- Closes a dry electronics cylinder at 100 m in sea water. 25 a year.
- Datum: the cylinder's end face and axis; bearings in degrees from the front (-y), anticlockwise seen from outside.
- Cylinder: bore 150 mm, outside 160, seal land 23 deep.
- Four posts, M5, at radius 86.5, from 33.75 every 90.
- Fifteen M10 fittings, 16 mm hexagons, 18 mm studs, 5 mm nuts inside: radius 58 at 15, 45, 75, 105, 135, 165, 232.5, 262.5, 292.5, 345; radius 30 at 15, 135, 255, 315; radius 55 at 202.5.
- Centre: M12 mast on a 12 x 1.5 O-ring.
- Tether tube round the 202.5 fitting: four M4 at radius 16, diagonal to the radius; 300 N up or sideways.
- Inside: four M4 pillars at radius 62.5, at 60, 120, 217, 323. A 136 mm plate hangs on them.
- Zinc anodes elsewhere protect it through the posts.

Pressure bends the cap inward, so its thickness comes first. With 10 mm of 6061-T6, the centre is weakest: the mast's O-ring seat leaves 8.85 mm. There 1.24 × (77/8.85)² gives 94 MPa, and the hole about doubles it, against 275 MPa yield.

The spigot is turned, 18 mm long and 0.15 mm under the bore. Two grooves take 3 mm O-rings, squeezed to 2.4 mm; the second backs up the first. Its 140 mm bore clears the nuts and the pillars inside.

Outline and holes are milled. Four lugs reach the posts, so their screws stay outside the seals. The fittings go through 10.2 mm holes and seal on the flat face. The tether and pillar threads are blind and leave over 2 mm of metal, so no screw opens a leak.

The cap is anodised, with spot faces left bare under the post screws to connect it to the anodes.

CAD program (FreeCAD, mm):

```python
"""Top cap."""

import math
import FreeCAD as App
import Part
from FreeCAD import Vector

HULL_D = 160
HULL_BORE = 150
CAP_T = 10
SPIGOT_L = 18
SPIGOT_BORE = 140
SPIGOT_PLAY = 0.15
GROOVE_D = 145.2
GROOVE_W = 4
GROOVES = [4, 10.5]
RODS = [33.75 + 90 * k for k in range(4)]
ROD_R = 86.5
LUG_R = 6.5
LUG_BLEND = 6.5
BARE = 0.3
BARE_SCREW_D = 10
OUTER_RING, INNER_RING, WAY_D = 58, 30, 10.2
MOTOR_WAYS = [(OUTER_RING, bearing) for bearing in (15, 75, 105, 165, 232.5, 262.5, 292.5, 345)]
CAMERA_WAYS = [(INNER_RING, bearing) for bearing in (15, 135, 315, 255)]
TETHER_WAY, DEPTH_WAY, VENT_WAY = (55, 202.5), (OUTER_RING, 45), (OUTER_RING, 135)
WAYS = [*MOTOR_WAYS, *CAMERA_WAYS, TETHER_WAY, DEPTH_WAY, VENT_WAY]
STEM_SCREW_R = 16
MAST_HOLE = 12.2
MAST_SEAT_D = 16.4
MAST_SEAT_H = 1.15
PILLAR_R = 62.5
PILLARS = [60, 120, 217, 323]


def sin(angle):
    return math.sin(math.radians(angle))


def cos(angle):
    return math.cos(math.radians(angle))


def polar(radius, bearing, z=0):
    return Vector(radius * sin(bearing), -radius * cos(bearing), z)


def around(bearing):
    """Turns +x outward along a bearing."""
    return App.Placement(Vector(), App.Rotation(Vector(0, 0, 1), bearing - 90))


def turned(*corners):
    """A round piece from half its section: corners (radius, z)."""
    points = [Vector(x, 0, z) for x, z in corners]
    section = Part.Face(Part.makePolygon([*points, points[0]]))
    return section.revolve(Vector(), Vector(0, 0, 1), 360)


def cap_outline():
    r = HULL_D / 2
    # one side of a lug that points along +x: its blend runs from the hull's circle to the lug's flank
    side = LUG_R + LUG_BLEND
    centre = Vector(math.sqrt((r + LUG_BLEND) ** 2 - side ** 2), side, 0)
    foot = centre * (r / (r + LUG_BLEND))
    flank = Vector(centre.x, LUG_R, 0)
    middle = centre + ((foot - centre) + (flank - centre)).normalize() * LUG_BLEND
    end = Vector(ROD_R, LUG_R, 0)

    def other(p):
        return Vector(p.x, -p.y, 0)

    edges = []
    for bearing in RODS:
        at = around(bearing).multVec
        next_foot = around(bearing + 90).multVec(other(foot))
        edges += [
            Part.Arc(at(other(foot)), at(other(middle)), at(other(flank))).toShape(),
            Part.LineSegment(at(other(flank)), at(other(end))).toShape(),
            Part.Arc(at(other(end)), at(Vector(ROD_R + LUG_R, 0, 0)), at(end)).toShape(),
            Part.LineSegment(at(end), at(flank)).toShape(),
            Part.Arc(at(flank), at(middle), at(foot)).toShape(),
            Part.Arc(at(foot), at(Vector(r * cos(45), r * sin(45), 0)), next_foot).toShape(),
        ]
    return Part.Face(Part.Wire(edges))


def spigot():
    """A cap's spigot with its two O-ring grooves, on the other side of z = 0 from the flange."""
    r, root = (HULL_BORE - SPIGOT_PLAY) / 2, GROOVE_D / 2
    grooves = [corner for z in GROOVES for corner in ((r, z), (root, z), (root, z + GROOVE_W), (r, z + GROOVE_W))]
    corners = [(SPIGOT_BORE / 2, 0), (r, 0), *grooves, (r, SPIGOT_L - 1.5), (r - 0.6, SPIGOT_L),
        (SPIGOT_BORE / 2 + 0.5, SPIGOT_L), (SPIGOT_BORE / 2, SPIGOT_L - 0.5)]
    return turned(*[(x, -z) for x, z in corners])


def through(radius, p):
    return Part.makeCylinder(radius, CAP_T + 2, Vector(p.x, p.y, -1))


def from_top(radius, depth, p):
    return Part.makeCylinder(radius, depth + 1, Vector(p.x, p.y, CAP_T - depth))


PILLAR_DRILL = 7.7
CAP_DRILL = 7.5
ROD_HOLES = [polar(ROD_R, bearing) for bearing in RODS]
STEM = around(TETHER_WAY[1]) * App.Placement(Vector(TETHER_WAY[0], 0, 0), App.Rotation())
STEM_SCREWS = [Vector(STEM_SCREW_R * cos(45 + 90 * k), STEM_SCREW_R * sin(45 + 90 * k), 0) for k in range(4)]
STEM_HOLES = [STEM.multVec(screw) for screw in STEM_SCREWS]

cap = cap_outline().extrude(Vector(0, 0, CAP_T))
cap = cap.fuse(spigot()).removeSplitter()

holes = [through(WAY_D / 2, polar(*way)) for way in WAYS]
# the seat of the compass mast's O-ring
holes += [through(MAST_HOLE / 2, Vector()), from_top(MAST_SEAT_D / 2, MAST_SEAT_H, Vector())]
for p in ROD_HOLES:
    holes += [through(2.75, p), from_top(BARE_SCREW_D / 2, BARE, p)]
holes += [from_top(2, CAP_DRILL, p) for p in STEM_HOLES]  # M4
holes += [Part.makeCylinder(2, PILLAR_DRILL + 1, polar(PILLAR_R, bearing, -1)) for bearing in PILLARS]  # M4

result = cap.cut(holes).removeSplitter()
Part.show(result)
```
